Lead's note on the foot tread of a motorcycle centre stand (2,000 a year):

The tread covers the end of a steel rod, 14 mm in diameter, that points outward from the bike. The rider's boot pushes on it while the stand swings through 91°, from folded to fully down. The boot comes from above all the way, so there should be a face for it at the start and at the end of the swing.

The boot presses with up to 800 N, and it may catch only the front edge. The last 32 mm of the rod are free to carry the tread. No sharp corners, since people brush against it. It will be wet, muddy and scraped.

One flat plate would stand on edge at one end of the swing. The tread therefore has two faces, bent 62° apart: the lip faces the boot when folded and the flat when down. That leaves 29° of the 91° swing to share between them.

It is 3 mm sheet, 32 mm wide to match the rod's free end, laser cut and bent once. The flat is 21 mm long and the lip 22 mm, long enough to reach past the rod's underside. The 6 mm inside radius lets the sheet fold closely round the rod.

With the rod 2 mm ahead of the bend line, the front edge overhangs its centre by 19 mm. All 800 N there gives 800 × 19 / 48 = 317 MPa, so the sheet is S355. The four corners are rounded to 3 mm. The tread is welded on and powder coated.

The part in CadQuery (millimetres):

```python
"""Tread. Lies face down, with the bend at x = 0."""

import math

import cadquery as cq

SHEET, SHEET_R = 3, 6
TREAD_FLAT = 21
TREAD_ANGLE = 62
TREAD_LIP = 22
TREAD_WIDTH, TREAD_CORNER = 32, 3


def bend_point(radius, angle):
    """Gives the point of the bend at this radius, angle degrees on from the flat."""
    a = math.radians(angle)
    return radius * math.sin(a), SHEET + SHEET_R - radius * math.cos(a)


tread = (
    cq.Workplane("XZ")
    .moveTo(-TREAD_FLAT, 0)
    .lineTo(0, 0)
    .threePointArc(
        bend_point(SHEET_R + SHEET, TREAD_ANGLE / 2),
        bend_point(SHEET_R + SHEET, TREAD_ANGLE),
    )
    .polarLine(TREAD_LIP, TREAD_ANGLE)
    .polarLine(SHEET, TREAD_ANGLE + 90)
    .lineTo(*bend_point(SHEET_R, TREAD_ANGLE))
    .threePointArc(bend_point(SHEET_R, TREAD_ANGLE / 2), (0, SHEET))
    .lineTo(-TREAD_FLAT, SHEET)
    .close()
    .extrude(TREAD_WIDTH / 2, both=True)
)
tread = (
    tread.edges()
    .filter(lambda e: abs(e.Length() - SHEET) < 1e-3)
    .fillet(TREAD_CORNER)
)

result = tread
```
